- One of two pins that detect water on a floor: water between them closes a circuit of a few microamps.
- Datum: the pin's lower tip; heights upwards along its axis, mm.
- It is held in a soft plastic body that is moulded round it from height 3 upwards. The body is 7 thick.
- A screw hole 4 across passes through the body beside the pin, centred at height 16.2 and 4.5 from the pin's axis. The cable's core must join the pin above this hole.
- Core: 26 AWG copper, 1 across over its insulation, coming from a jacket that ends at height 26.5.
- Loads: 10 N on the tip from a broom, sideways or along the pin.
- Tap water and cleaning water, -20 to 60 °C.
- 60,000 a year.

A broom sets the thickness. The soft body gives a little, so I take a 5 mm lever: 10 x 5 / 0.40 mm³ = 124 MPa in a 1.6 mm pin, well within half-hard brass.

The hole's upper edge is at height 18.2. A length of 21 mm takes the joint 2.8 mm past it and leaves 5.5 mm for the core to spread.

The top is a head, 2.4 mm across and 1.8 mm high. It keeps the pin from being pulled out: 10 N on its 2.5 mm² shoulder presses the plastic with 4 MPa. A cup in the head, 1 mm wide and deep, takes the core and its solder.

Stainless steel would resist water better, but it is hard to solder. Brass with 5 µm of nickel solders well. The pin is cold headed from wire. The head needs 3.7 mm of it, 2.3 diameters, which one blow can gather. The tip is rounded to 0.5 mm.

The part in FreeCAD (millimetres):

```python
"""Electrode. Tip at z = 0; the head anchors it in the probe, and its cup takes the core."""

import FreeCAD as App
import Part
from FreeCAD import Vector

CORE_D = 1
PIN_D = 1.6
PIN_TIP_R = 0.5
PIN_L = 21
PIN_HEAD_D = 2.4
PIN_HEAD_H = 1.8
CUP_DEPTH = 1

pin = Part.makeCylinder(PIN_D / 2, PIN_L)
tip_edges = [e for e in pin.Edges if e.BoundBox.ZMax < PIN_TIP_R]
pin = pin.makeFillet(PIN_TIP_R, tip_edges)

head = Part.makeCylinder(PIN_HEAD_D / 2, PIN_HEAD_H, Vector(0, 0, PIN_L - PIN_HEAD_H))
cup = Part.makeCylinder(CORE_D / 2, CUP_DEPTH, Vector(0, 0, PIN_L - CUP_DEPTH))

result = pin.fuse(head).cut(cup).removeSplitter()
Part.show(result)
```
